A comparator's round glass screen turns between rollers at its rim. The top one is sprung against the glass, and lifts 6.7 mm outward by hand to release it. Design its arm, which lies behind the 12.7 mm thick screen plate.

Measure from the roller's axis at rest; outward means away from the glass.

- Roller: on an M5 shoulder screw with 6 mm of thread, seated flush with the plate's front. The plate has an 18 mm hole there, centred 2.8 mm outward.
- Pivot: 31 mm to the left, a 6 mm shoulder, 8 mm long, behind the plate.
- Spring: 62 mm to the left, 4 mm behind the plate, 5 mm across. It pushes outward from a seat 21 mm inward and is 17 mm long at rest. It gives 8 N, or 17 N with the roller lifted.
- Housing: a ledge lies 15 mm outward.

Indoor use, 200 a year.

The arm is a straight bar that rocks on its middle. Spring and roller are both 31 mm from the pivot, so the roller presses on the glass with the spring's own 8 N.

A post on the arm reaches 12.7 mm through the plate and is tapped M5 for the roller's screw. At 10 mm across it just meets the wall of the 18 mm hole when the roller is up 6.7 mm; a thicker post would stop it sooner. The arm's head is 16 mm across. Lifted, it reaches 6.7 + 8 = 14.7 mm outward, inside the ledge at 15 mm.

The bar is 12 mm wide, and its 2 mm deep pocket gives the spring its 17 mm. It is 7.9 mm thick, which leaves 0.1 mm of play on the 8 mm shoulder. Beside the pivot hole, 17 N × 31 mm / 166 mm³ is only 3.2 MPa, so 6061 aluminium is ample.

I mill arm and post from one bar, which avoids a joint at the post's foot.

The part in build123d (millimetres):

```python
"""Roller arm, from the roller's axis at rest: x (RIGHT) runs outward, y (REAR) to the left and z to the front."""

import math
from build123d import *

REAR = (0, 1, 0)
RIGHT = (1, 0, 0)
CUT = Mode.SUBTRACT


def sin(degrees):
    return math.sin(math.radians(degrees))


def facing(way, x=0, y=0, z=0):
    """A place whose z axis points that way; its x axis runs to the right, or to the rear if z points left or right."""
    return Location(Plane((x, y, z), x_dir=REAR if way[0] else RIGHT, z_dir=way))


DATUM = Location()  # on the roller's axis at rest, level with the back of the screen plate
PLATE = 12.7
LARGE_CORNER = 8.5
ROLLER_D = 16
AXLE_D = 6
ROLLER_POST_D = 10
AXLE_THREAD = 5
AXLE_HOLE_L = 10
ARM_REACH = 31
ARM_W = 12
ARM_T = 8
ARM_GAP = 0.1
SPRING_POCKET = 2
SPRING_POCKET_D = 5.5


def rod(places, d, zs, mode=Mode.ADD):
    with Locations(*[p * Pos(Z=sum(zs) / 2) for p in places]):
        Cylinder(d / 2, abs(zs[1] - zs[0]), mode=mode)


def bore(places, d, zs):
    rod(places, d, zs, CUT)


def rounded(places, size, radius):
    with BuildSketch(*[Plane(p) for p in places]) as sketch:
        RectangleRounded(*size, radius)
    return sketch.sketch


def slab(places, size, radius, zs, mode=Mode.ADD):
    extrude(rounded([p * Pos(Z=zs[0]) for p in places], size, radius), zs[1] - zs[0], mode=mode)


def hollow_edges(part):
    """The sharp inside corners."""
    sides = {}
    for face in part.faces():
        for edge in face.edges():
            sides.setdefault(edge, []).append(face.normal_at(edge @ 0.5))
    return ShapeList(edge for edge, normals in sides.items() if normals[0].cross(edge % 0.5).dot(normals[-1]) > sin(20))


def rocker_arm():
    """Bar that pivots at its middle behind the screen plate; a spring on its tail presses its head toward the glass"""
    with BuildPart() as arm:
        slab([Pos(0, ARM_REACH + 3)], (ARM_W, 2 * ARM_REACH + 6), 3, (-ARM_T, -ARM_GAP))
        rod([DATUM], ROLLER_D, (-ARM_T, -ARM_GAP))
        fillet(hollow_edges(arm.part), LARGE_CORNER)
        bore([Pos(0, ARM_REACH)], AXLE_D, (-ARM_T, 0))
        bore([facing(RIGHT, -ARM_W / 2, 2 * ARM_REACH, -ARM_T / 2)], SPRING_POCKET_D, (0, SPRING_POCKET))
    return arm.part


with BuildPart() as arm:
    add(rocker_arm())
    rod([DATUM], ROLLER_POST_D, (-1, PLATE))
    bore([DATUM], AXLE_THREAD, (PLATE - AXLE_HOLE_L, PLATE))

result = arm.part
```
